The drone's propeller blades fold on a pivot. The bolt there has to be fully tight, yet the blade must still swing with a light, steady friction. Design the spacer that makes both possible.

From the bottom, the stack between hub and strap is: a 0.5 mm PTFE washer, the blade's root (6 mm thick, 10 mm bore), another 0.5 mm washer, and an O-ring of 10 mm bore and 1.5 mm cord. The O-ring alone should set the friction. An M5 bolt passes through everything and clamps hub to strap with 9 kN.

At full speed the blade pulls sideways with 2.0 kN. The pivot is wet with pesticide mist and gets no grease. Each drone has eight, so 4,000 a year.

All the bolt's force but the O-ring's small share should go through this bush, so its length sets the friction. The root and washers take 7 mm. At 8.2 mm long, the bush leaves 1.2 mm for the 1.5 mm O-ring, a squeeze of a fifth, however tight the bolt is.

The outside is 9.85 mm, which gives the blade 0.15 mm of play on its 10 mm bore. The inside is 5.1 mm for the M5 bolt. That leaves a section of 56 mm², and 9 kN on it makes 161 MPa. Stainless 303 yields at about 240 MPa, resists the mist without a coating that could wear off, and turns well from bar.

The blade's pull presses on the bush with 2,000 / (9.85 × 6) = 34 MPa, which steel bears easily.

There is no flange or groove: a plain tube can go in either way up.

CAD program (CadQuery, mm):

```python
"""Blade bush. The bolt clamps it solid between hub and strap with 9 kN, and the blade swings on it."""

import cadquery as cq

ROOT_T = 6
BUSH_D = 10
BUSH_BORE = 5.1
BLADE_WASHER_T = 0.5
BLADE_RING_GAP = 1.2
ROOT_STACK = ROOT_T + 2 * BLADE_WASHER_T + BLADE_RING_GAP

d = BUSH_D - 0.15
length = ROOT_STACK

result = cq.Workplane("XY").circle(d / 2).circle(BUSH_BORE / 2).extrude(length)
```
